- Removable back of a bench instrument, opened for service. 200 a year.
- Datum: mid-width and the bench; x to the right, seen from the front.
- It lies on flanges of a column 610 wide, with M4 threads at x = ±290, heights 60, 215 and 375. The base's skirt, from height 12, has M3 threads at x = ±100, height 17.5.
- The hood's lip ends at 404, 2.8 behind the flanges. From there up the column's sides reach back to the lip, 607 apart inside. The roof inside is at 419. Spills must stay outside.
- Mains inlet at (-232, 215): cut-out 27.5 × 47.5, M3 screws 20 either side.
- Drain cock at (230, 50), fixed to the base: hexagon 24, spout reaching x = 255. Its bracket is level with the flanges, from x = 188 to 264 and up to 78. Both stay when the panel comes off. The spout's 12 mm hose is stowed in clips on the panel's outside.
- A reset button behind (-245, 72), worked with a pen.
- Sensor socket, 10 mm thread, at (262, 193.5). Earth stud, M4, at (-200, 290). Inlet, socket and stud have leads inside, with slack to open the panel.
- A shelf at 168 parts two warm spaces; both need air.

Everything here is an opening in a flat sheet, so the panel is laser-cut 1.5 mm steel with no bends, powder coated except where the earth lug sits.

It is 606 mm wide, 2 mm inside the column on each side, which leaves 0.5 mm on each side where its top goes in between the column's sides. Its top reaches 412 mm, so it tucks 8 mm up behind the hood's lip with 1.3 mm of play, and spills run off outside. To remove it, one pulls the mains plug, unscrews the sensor's plug, pulls the hose off the cock's spout, takes out eight screws, drops the panel by about 8 mm, draws it back within the slack of its leads and takes these off, the earth leads last.

That movement shapes the cock's notch. It is open at the bottom, runs from x = 214 to 259 to pass the hexagon and the spout, and reaches up to 74 mm so that the panel can drop over the cock. The cock's bracket lies behind the notch and closes it, with 4 mm to spare at the top and 5 mm at the right.

Since the shelf stops air from rising through the whole column, each space has its own row of 25 vents, at 85 and 360 mm. The slots are 3 mm wide, too narrow for a finger. An 8 mm hole admits the pen.

The model, in build123d:

```python
"""Rear panel, drawn lying flat: x as in the brief, y the height over the bench, z from the outer face toward the front."""

from build123d import *

SIDES = (-1, 1)
CLEAR = {3: 3.4, 4: 4.5, 5: 5.5}  # clearance holes
WIDE_CLEAR = {3: 4, 4: 5}  # for screws that go into a weldment
STUD_HOLE = 4
THIN, THICK = 1.5, 3  # steel sheet
EDGE_BREAK = 0.3  # the blank is deburred with a brush on both faces before it is coated
WIDTH = 610
FOOT_H = 20
BOSS_T = 5
BASE_H = 16
UNDERSIDE = FOOT_H + BOSS_T
BASE_TOP = UNDERSIDE + THICK
SKIRT_Z = BASE_TOP - BASE_H
NUT_IN = 15
LIP_Z = 404
TUCK = 8
NUT_X = WIDTH / 2 - NUT_IN
SIDE_NUT_Z = (60, 215, 375)
REAR_NUTS = [(s * NUT_X, z) for s in SIDES for z in SIDE_NUT_Z]
SKIRT_HOLES = [(s * 100, SKIRT_Z + 5.5) for s in SIDES]
REAR_W, REAR_Z0, REAR_Z1 = 606, 12.5, LIP_Z + TUCK
VENT_W, VENT_L, VENT_PITCH, VENTS, VENT_Z = 3, 36, 12, 25, (85, 360)
INLET_X, INLET_Z, INLET_CUT, INLET_EARS = -232, 215, (27.5, 47.5), 20  # IEC 60320 C14 inlet with switch and fuse
REAR_STUD = (-200, 290)
PAD_T = 2
BATH_H = 160
BATH_Z = BASE_TOP + PAD_T
BATH_TOP = BATH_Z + BATH_H
PROBE_LEAD_Z = BATH_TOP + 3.5
PROBE_SOCKET_X = 262
SIGNAL_SOCKET = (10, 0.75, 13, 8, 12, 2.5)
PANEL_PLAY = 0.2
PORT_X, DRAIN_X, SUCTION_Z, RETURN_Z, DRAIN_Z = 245, 230, 72, 148, 50
PORTS = [(-PORT_X, SUCTION_Z), (PORT_X, RETURN_Z), (DRAIN_X, DRAIN_Z)]
COCK_NOTCH = (214, 259, 74)
RESET_HOLE = 8


def cut_edges(sheet, longer_than):
    """The square edges that the laser leaves on both faces of a sheet, without those of its round holes."""
    normals = {}
    for face in sheet.faces():
        for edge in face.edges():
            if round(edge.length, 2) > longer_than and not edge.is_closed:
                normals.setdefault(edge, []).append(face.normal_at(edge @ 0.5))
    return [edge for edge, sides in normals.items() if sides[0].get_angle(sides[-1]) > 45]


brushed = True

left, right, top = COCK_NOTCH
with BuildPart() as panel:
    with BuildSketch():
        with Locations((0, (REAR_Z0 + REAR_Z1) / 2)):
            RectangleRounded(REAR_W, REAR_Z1 - REAR_Z0, 3)
        with Locations(*[(0, z) for z in VENT_Z]):
            with GridLocations(VENT_PITCH, 0, VENTS, 1):
                SlotOverall(VENT_L, VENT_W, rotation=90, mode=Mode.SUBTRACT)
        with Locations(((left + right) / 2, 0)):
            RectangleRounded(right - left, 2 * top, 8, mode=Mode.SUBTRACT)
        with Locations((INLET_X, INLET_Z)):
            RectangleRounded(*INLET_CUT, 1, mode=Mode.SUBTRACT)
            with GridLocations(2 * INLET_EARS, 0, 2, 1):
                Circle(CLEAR[3] / 2, mode=Mode.SUBTRACT)
        for places, d in ((REAR_NUTS, WIDE_CLEAR[4]), (SKIRT_HOLES, WIDE_CLEAR[3]), ([REAR_STUD], STUD_HOLE), (PORTS[:1], RESET_HOLE),
                          ([(PROBE_SOCKET_X, PROBE_LEAD_Z)], SIGNAL_SOCKET[0] + PANEL_PLAY)):
            with Locations(*places):
                Circle(d / 2, mode=Mode.SUBTRACT)
    extrude(amount=THIN)
    if brushed:
        chamfer(cut_edges(panel, THIN), EDGE_BREAK)

result = panel.part
```
